The sliding joint of a door stay needs a pin that runs in a slotted rail and is fixed to the stay's arm.

Heights are from the arm's upper face.

- The arm is 4.76 mm thick, with an 8.1 mm hole. Below it goes an M8 self-locking nut, 9.2 mm high.
- Above the arm lies the rail, 4.76 mm thick, with a slot 10.3 mm wide.
- A wave washer, 0.5 mm thick, 20 mm across and 10.5 mm in the bore, sits on the rail and must stay sprung to brake the door.
- A frame member stands 17 mm from the slot's centre line, above the rail.
- The arm pulls or pushes with 0.7 kN.
- The pin must slide freely when the nut is tight.
- Outdoor kiosk, damp air.
- Make 1,050 a year.

Tightening the nut must not clamp the rail, so this is a shoulder screw. The shoulder seats on the arm and is 5.5 mm long. Rail and washer take 5.26 mm of that. The 0.24 mm left keeps the washer sprung.

The shoulder is 9.8 mm in diameter, with 0.5 mm of play in the slot. The M8 thread is 16 mm long: arm and nut use 14 mm and 2 mm stand proud. A 6.2 mm undercut lets the shoulder seat flat. It is also the weakest section. With 0.7 kN acting 4.6 mm above its lower end it bends at about 140 MPa, which C45 carries.

The head is a 19 mm hexagon, 5 mm high. It covers most of the washer, and its corners reach 11 mm from the centre, clear of the frame. The screw is turned from hexagon bar, so the head needs no milling, and is zinc-plated against damp.

The part in FreeCAD (millimetres):

```python
"""Stay screw."""

import math

import FreeCAD as App
import Part
from FreeCAD import Vector

INCH = 25.4
PITCH = {5: 0.8, 6: 1, 8: 1.25, 10: 1.5, 12: 1.75, 16: 2, 20: 2.5}
UNDERCUT = {5: (3.8, 1.5), 8: (6.2, 2), 12: (9.4, 3.15)}  # where a thread meets a shoulder: diameter, width
PIVOT_D = 9.8
PIVOT_L = 5.5
PIVOT_FLATS = 0.75 * INCH
STAY_THREAD = 16


def stepped(*profile):
    """A solid of revolution about z, from the (radius, height) points of its outside."""
    points = [(0, profile[0][1]), *profile, (0, profile[-1][1])]
    wire = Part.makePolygon([Vector(r, 0, z) for r, z in [*points, points[0]]])
    return Part.Face(wire).revolve(Vector(0, 0, 0), Vector(0, 0, 1), 360)


def screw_end(d, length):
    """Profile points of a thread under a shoulder at z = 0, with its chamfer and undercut."""
    (neck, width), lead = UNDERCUT[d], 0.8 * PITCH[d]
    return [(d / 2 - lead, -length), (d / 2, lead - length), (d / 2, -width), (neck / 2, -width), (neck / 2, 0)]


def hexagon(flats, z):
    radius = flats / 2 / math.cos(math.radians(30))
    corners = [
        Vector(radius * math.cos(math.radians(a)), radius * math.sin(math.radians(a)), z)
        for a in range(0, 360, 60)
    ]
    return Part.Face(Part.makePolygon([*corners, corners[0]]))


length = STAY_THREAD
shoulder = PIVOT_L

screw = stepped(*screw_end(8, length), (PIVOT_D / 2, 0), (PIVOT_D / 2, shoulder))
head = hexagon(PIVOT_FLATS, shoulder).extrude(Vector(0, 0, 5))

result = screw.fuse(head).removeSplitter()
Part.show(result)
```
